Please design the central tube of a belt-drive pulley. Heights are in mm from its outer end; keep it under 180 long.

Inside: a gearbox shaft, ISO 14 spline 6 x 23 x 26, up to a shoulder at 70, then plain 32 mm shaft. A service tool screws into the far end, M34 x 1.5, about 20 deep.

Outside, in order: M40 x 1.5 nut at 1 to 10; aluminium sheave hub, 41 bore, at 10 to 24, clamped with 25 kN and passing 100 N m; loose 42 x 52 x 1 shim resting at 28, the stop for a sliding sheave; that sheave's dry 42.00 bushes, travelling between 33 and 126; an aluminium cam with a 42 bore, piloted up to 137, and a 50-tooth spline (module 0.8, 25 degrees) at 145 to 156, passing 100 N m; a washer, held down at 159.5 by a 1.5 mm snap ring for 38 mm shafts against 3,000 N.

The sheaves bend the tube with 225 N m as it turns. 20,000 a year.

The tube is threaded at both ends, splined inside and out, and is a bearing journal between, so I turn it from quenched and tempered 42CrMo4 tube.

A solid flange, 52 across and 4 thick, fills the space from 24 to 28. The fixed hub clamps against one side and the shim rests on the other. Everything beyond the flange slides on from the far end, so nothing there stands proud of the 41.92 journal: the spline tips are 41.6 and the nose is 38.

The journal is induction hardened and ground for the dry bushes, with a 0.3 mm deep relief beside the flange for the wheel. The 41 mm seat is 0.08 mm oversize and knurled to carry torque.

Above the shaft's shoulder the bore opens to 32.4. There 225 N m gives about 48 MPa of bending. The thinnest torque section, 38 over the 34.4 thread relief, sees 28 MPa of shear from 100 N m.

The model, in FreeCAD:

```python
"""Post."""

import FreeCAD as App
import Part
from FreeCAD import Vector
from math import acos, cos, pi, radians, sin, tan

WALL = 5
CORNER = 1
CHAMFER = 0.5
HUB_TOP = 32
HUB_NOSE = 41
FIXED_HUB_L = 14
FIXED_BORE = 41
HELIX_H = 66
STROKE = 28
LOBE_GAP = 1
PILOT_L = 7
THROAT_FLOOR = 52.5
NOSE_D, NOSE_SUNK = 38, 6.5
THREAD_D, THREAD_PITCH, POST_BORE = 34, 1.5, 32.4  # M34 x 1.5 for the spring compressor
THREAD_L, RELIEF_D, RELIEF_W = 21, 34.4, 3
FLANGE_D, FLANGE_T, KNURL_TIGHT, LEAD_IN = 52, 4, 0.08, 2  # the fixed sheave is pressed on a knurl and clamped to this flange
NUT_THREAD, NUT_Z, NUT_RELIEF_D, NUT_RELIEF_W = 40, 1, 37.7, 3  # M40 x 1.5
NUT_H = 9
JOURNAL_D, JOURNAL_PLAY, UNDERCUT = 42, 0.08, 0.3
TEETH, MODULE, PRESSURE_ANGLE, SPLINE_L, BACKLASH, TIP_PLAY = 50, 0.8, 25, 11, 0.08, 0.2  # involute spline to the helix
TOOTH_CHAMFER = 1  # on the ends that meet first
SHAFT_KEYS, SHAFT_MINOR, SHAFT_MAJOR, SHAFT_KEY_W, SHAFT_L = 6, 23, 26, 6, 70  # gearbox spline ISO 14, 6 x 23 x 26
HELIX_WASHER = (44, 38.2, 3)  # thick enough to spread a one-sided load
RING = (41.1, 36.5, 1.5)
GROOVE_W = 1.6
SHIM = (52, 42, 1)  # DIN 988; sets how high the belt rides
RECESS_DEPTH = HUB_NOSE + FLANGE_T
FIXED_HUB_TOP = RECESS_DEPTH + FIXED_HUB_L
FIXED_Z = NUT_Z + NUT_H + FIXED_HUB_TOP
FLANGE_Z, SHIM_Z = FIXED_Z - RECESS_DEPTH, FIXED_Z - HUB_NOSE
MOVABLE_Z = FIXED_Z + SHIM[2]
HELIX_Z = MOVABLE_Z + WALL + STROKE + LOBE_GAP
POST_L = HELIX_Z + HELIX_H - NOSE_SUNK
HELIX_HUB_H = MOVABLE_Z + HUB_TOP + STROKE - HELIX_Z  # the hubs meet at full stroke
KNURL_FOOT = NUT_Z + NUT_H - CHAMFER + NUT_RELIEF_W
JOURNAL_TOP = HELIX_Z + HELIX_HUB_H + PILOT_L
WASHER_Z = HELIX_Z + THROAT_FLOOR
SPLINE_D = MODULE * (TEETH + 2)
SPLINE_TOP = WASHER_Z - CHAMFER
RING_Z = WASHER_Z + HELIX_WASHER[2]
AXIS = (Vector(0, 0, 0), Vector(0, 0, 1))


def lean(height, angle):
    return height * tan(radians(angle))


def at(x, z):
    return Vector(x, 0, z)


def flank(tip_d, thinner=0):
    """Root, pitch point and tip of the involute flank of a spline tooth on +x."""
    pitch_d = MODULE * TEETH
    involute = lambda d: tan(angle := acos(pitch_d * cos(radians(PRESSURE_ANGLE)) / d)) - angle
    half = lambda d: (pi * MODULE / 2 - thinner) / pitch_d + involute(pitch_d) - involute(d)
    return [(d / 2 * cos(half(d)), d / 2 * sin(half(d))) for d in (NOSE_D - TIP_PLAY, pitch_d, tip_d)]


def spline_teeth(side, length):
    foot = SPLINE_TOP - length
    left = [Vector(x, y, foot) for x, y in side]
    right = [Vector(x, -y, foot) for x, y in side]
    outline = Part.Wire([
        Part.Arc(*right).toShape(),
        Part.makeLine(right[2], left[2]),
        Part.Arc(left[2], left[1], left[0]).toShape(),
        Part.makeLine(left[0], right[0]),
    ])
    tooth = Part.Face(outline).extrude(Vector(0, 0, length))
    # drawn on -x to keep the seam off the tooth
    bevel = Part.Face(Part.makePolygon([
        at(-tip + TOOTH_CHAMFER, SPLINE_TOP),
        at(-tip - TOOTH_CHAMFER, SPLINE_TOP),
        at(-tip - TOOTH_CHAMFER, SPLINE_TOP - 2 * TOOTH_CHAMFER),
        at(-tip + TOOTH_CHAMFER, SPLINE_TOP),
    ])).revolve(*AXIS, 360)
    tooth = tooth.cut(bevel)
    return [tooth.rotated(*AXIS, k * 360 / TEETH) for k in range(TEETH)]


flange, seat, journal, nose = FLANGE_D / 2, (FIXED_BORE + KNURL_TIGHT) / 2, (JOURNAL_D - JOURNAL_PLAY) / 2, NOSE_D / 2
groove, relief, hollow, major = RING_Z + RING[2], POST_L - THREAD_L, POST_BORE / 2, THREAD_D / 2
nut, neck, mouth, tip = NUT_THREAD / 2, NUT_RELIEF_D / 2, SHAFT_MAJOR / 2 + CHAMFER, SPLINE_D / 2
seat_fillet = 0.4
mid = 1 - cos(radians(45))  # middle of a quarter arc, from its corner's tangents, per radius

foot = Part.makePolygon([
    at(mouth, 0),
    # nut's thread
    at(nut - NUT_Z, 0),
    at(nut, NUT_Z),
    at(nut, KNURL_FOOT - NUT_RELIEF_W),
    # its relief
    at(neck, KNURL_FOOT - NUT_RELIEF_W),
    at(neck, KNURL_FOOT),
    # knurled seat, drawn plain
    at(seat - CHAMFER, KNURL_FOOT),
    at(seat, KNURL_FOOT + 2 * CHAMFER),
    at(seat, FLANGE_Z - seat_fillet),
])
seat_arc = Part.Arc(
    at(seat, FLANGE_Z - seat_fillet),
    at(seat + mid * seat_fillet, FLANGE_Z - mid * seat_fillet),
    at(seat + seat_fillet, FLANGE_Z),
).toShape()
body = Part.makePolygon([
    # flange
    at(seat + seat_fillet, FLANGE_Z),
    at(flange, FLANGE_Z),
    at(flange, SHIM_Z),
    # grinding relief
    at(journal - UNDERCUT, SHIM_Z),
    at(journal - UNDERCUT, SHIM_Z + GROOVE_W),
    at(journal, SHIM_Z + GROOVE_W),
    # journal
    at(journal, JOURNAL_TOP - 2 * CHAMFER),
    at(journal - CHAMFER, JOURNAL_TOP),
    at(nose, JOURNAL_TOP),
    # ring groove
    at(nose, groove - GROOVE_W),
    at(RING[1] / 2, groove - GROOVE_W),
    at(RING[1] / 2, groove),
    at(nose, groove),
    # mouth
    at(nose, POST_L - CHAMFER),
    at(nose - CHAMFER / 2, POST_L),
    at(RELIEF_D / 2, POST_L),
    at(hollow, POST_L - 2 * CHAMFER),
    # thread relief
    at(hollow, relief),
    at(RELIEF_D / 2, relief),
    at(RELIEF_D / 2, relief - RELIEF_W),
    at(hollow, relief - RELIEF_W),
    # shoulder for the gearbox shaft
    at(hollow, SHAFT_L + CORNER),
])
shoulder_arc = Part.Arc(
    at(hollow, SHAFT_L + CORNER),
    at(hollow - mid * CORNER, SHAFT_L + mid * CORNER),
    at(hollow - CORNER, SHAFT_L),
).toShape()
bore = Part.makePolygon([
    at(hollow - CORNER, SHAFT_L),
    at(SHAFT_MINOR / 2 + CHAMFER, SHAFT_L),
    at(SHAFT_MINOR / 2, SHAFT_L - LEAD_IN),
    at(SHAFT_MINOR / 2, LEAD_IN),
    at(mouth, 0),
])
profile = Part.Wire(foot.Edges + [seat_arc] + body.Edges + [shoulder_arc] + bore.Edges)
post = Part.Face(profile).revolve(*AXIS, 360)

# helix's spline
post = post.fuse(spline_teeth(flank(SPLINE_D, BACKLASH), SPLINE_L))

# gearbox spline
key = Part.makeBox(
    SHAFT_KEY_W, SHAFT_KEY_W, SHAFT_L, Vector(-(SHAFT_MINOR + SHAFT_KEY_W) / 2, -SHAFT_KEY_W / 2, 0)
).common(Part.makeCylinder(SHAFT_MAJOR / 2, SHAFT_L))
post = post.cut([key.rotated(*AXIS, k * 360 / SHAFT_KEYS) for k in range(SHAFT_KEYS)])

# one turn of the thread's groove
path = Part.Wire(Part.makeHelix(THREAD_PITCH, THREAD_PITCH, major))
root, deep = THREAD_PITCH / 16, 0.6 * THREAD_PITCH
section = Part.makePolygon([
    at(major, -root),
    at(major, root),
    at(major - deep, root + lean(deep, 30)),
    at(major - deep, -root - lean(deep, 30)),
    at(major, -root),
])
turn = path.makePipeShell([section], True, True)
for k in range(round(THREAD_L / THREAD_PITCH) + 2):
    post = post.cut(turn.translated(Vector(0, 0, POST_L - k * THREAD_PITCH)))

result = post
Part.show(result)
```
